This piece joins a microphone's yoke to its stand, or to a boom arm. Heights are from the lower mounting face.

- Below: male 5/8"-27 thread (15.875 mm, pitch 0.941). Our own column has 9 mm of it, then a 14.6 pilot ending 10.5 mm up, which must seat on a shoulder. The column's bore is 12.9.
- The mounting face also lands on a plastic collar, 23.2 across with a 16.6 opening, as the stand's lower stop.
- Above: a steel strap 3 mm thick, underside at 45 mm. It has a 7 mm hole, countersunk at 90° to 8.4 on top. The joint is permanent and nothing may stand above the strap.
- Loads: 30 N pressing down; 17 N pulling when the stand is carried.
- Every gram counts on a boom arm.
- 100,000 a year; in plain sight.

Turned S235 steel, painted, suits a round part with a thread at one end and a riveted joint at the other.

The shank is 16 mm across, too thin to hold a 15.875 thread. So the thread sits inside a collar 25.4 across and 12 long, which also covers the plastic collar that it lands on. The thread is 9 mm deep. A 14.95 bore goes on to 10.5, where the step down to 13 makes the pilot's shoulder.

The 13 mm bore runs on to 41 mm, ending in the drill's point. Above the shoulder it takes out about 29 g and leaves a 1.5 mm wall. A 0.8 fillet joins shank and collar.

At the top, a 7 mm spigot passes the strap and is staked into the countersink, with a slight dish and nothing above the surface. The flared ring bears on about 17 mm², so a 17 N pull makes about 1 MPa.

CAD program (CadQuery, mm):

```python
"""Stem."""

import math
import cadquery as cq

MOUNT_D = 15.875
MOUNT_DRILL = 14.95
MOUNT_DEPTH = 10.5
PILOT_L = 3
STEM_D, STEM_L, STEM_COLLAR_D, STEM_COLLAR_L, STEM_FILLET = 16, 45, 25.4, 12, 0.8
STEM_BORE, STEM_BORE_L, DRILL_POINT = 13, 41, 118
SPIGOT_D, SPIGOT_HEAD, STAKE_DISH = 7, 8.4, 0.4  # knurled against turning in the strap; drawn plain
STRAP_T = 3


def stem_outline(section, staked=True):
    """The stem's outside from its mouth to its spigot, as staked or as turned."""
    r, collar, spigot, top = STEM_D / 2, STEM_COLLAR_D / 2, SPIGOT_D / 2, STEM_L + STRAP_T
    flare = SPIGOT_HEAD / 2 - spigot
    tail = top + flare ** 2 * (spigot + flare / 3) / spigot ** 2 - STAKE_DISH / 3  # fills the countersink
    head = [(spigot, top - flare), (SPIGOT_HEAD / 2, top), (spigot, top), (0, top - STAKE_DISH)] if staked else [(spigot, tail), (0, tail)]
    return (
        section
        .lineTo(collar - 0.6, 0)
        .lineTo(collar, 0.6)
        .lineTo(collar, STEM_COLLAR_L - 0.6)
        .lineTo(collar - 0.6, STEM_COLLAR_L)
        .lineTo(r + STEM_FILLET, STEM_COLLAR_L)
        .tangentArcPoint((r, STEM_COLLAR_L + STEM_FILLET), relative=False)
        .lineTo(r, STEM_L)
        .lineTo(spigot, STEM_L)
        .polyline(head, includeCurrent=True)
    )


staked = True

point = STEM_BORE / 2 / math.tan(math.radians(DRILL_POINT / 2))
bore = (
    cq.Workplane("XZ")
    .moveTo(0, STEM_BORE_L)
    .lineTo(STEM_BORE / 2, STEM_BORE_L - point)
    .lineTo(STEM_BORE / 2, 0)
)
stem = stem_outline(bore, staked).close().revolve(360, (0, 0), (0, 1))
stem = stem.cut(cq.Workplane("XY").circle(MOUNT_D / 2).extrude(MOUNT_DEPTH - PILOT_L / 2))  # 5/8"-27
stem = stem.cut(cq.Workplane("XY").circle(MOUNT_DRILL / 2).extrude(MOUNT_DEPTH))

result = stem
```
